Rain falls through the perforated air vent in a slope mower's hood, straight above the battery. Something has to catch it and still let warm air out. The datum is the middle of the vent's front edge.
- The vent is 194 mm wide in front, 119 mm at the rear and 383 mm long.
- Six M5 screws hang down from it, at x = ±118, ±103 and ±88 mm, respectively 65, 217 and 369 mm behind the datum. Sleeves on them set a gap of 18 mm below the vent.
- Cables run 45 mm below the vent.
- The battery and its plug end 354 mm behind the datum. The battery is 253 mm wide, centred under the vent, and starts 45 mm ahead of the datum.
- The machine shakes and works on steep slopes.
- 400 a year.

To catch rain yet pass air, I hang a flat plate under the vent and let the air leave through the 18 mm gap round its edge. It is 1.5 mm DC01, laser-cut and powder-coated, flat enough to stay well above the cables.

The plate reaches at least 43 mm past the vent on each side, so rain slanting up to about 65 degrees still lands on it. That matters on a slope. In front it reaches 60 mm past, which covers more slant.

At the rear it ends 381 mm behind the datum, 2 mm short of the vent's edge. Drops that pass there fall 27 mm behind the battery's plug.

The rain it catches runs off its edges, so these must lie outside the battery. A plate that followed the vent's outline, 38 mm past it at the sides and 8 mm in front, would end 37 mm short of the battery's front end and up to 24 mm short of its flanks, and drip on it. So the plate is a rectangle 280 mm wide that starts 60 mm ahead of the datum: the water falls 15 mm ahead of the battery and 13 mm outside its flanks. On a slope it runs to the lower edge and falls away from the battery.

The six screws have 5.5 mm holes, centred 22 to 52 mm from the side edges, and the corners are rounded to 6 mm for the hands that fit it.

CAD program (build123d, mm):

```python
"""Vent baffle. y runs to the rear, and the brief's datum lies at x = 0, y = 273; the plate's top face is on z = 0."""

from functools import cache
from build123d import *

SIDES = (-1, 1)
M5 = 5.5
HOOD_T = 1.5
VENT = [(-97, 273), (97, 273), (59.5, 656), (-59.5, 656)]
BAFFLE_W, BAFFLE_AHEAD = 280, 60  # width, and reach ahead of the vent: water off the edges falls clear of the battery
VENT_SCREWS = [(s * x, y) for s in SIDES for x, y in ((118, 338), (103, 490), (88, 642))]


@cache
def make_vent_baffle():
    front, rear = VENT[0][1] - BAFFLE_AHEAD, VENT[2][1] - 2
    with BuildPart() as baffle:  # catches rain under the vent
        with BuildSketch() as blank:
            with Locations((0, front)):
                Rectangle(BAFFLE_W, rear - front, align=(Align.CENTER, Align.MIN))
            fillet(blank.vertices(), 6)
            with Locations(*VENT_SCREWS):
                Circle(M5 / 2, mode=Mode.SUBTRACT)
        extrude(amount=-HOOD_T)
    return baffle.part


result = make_vent_baffle()
```
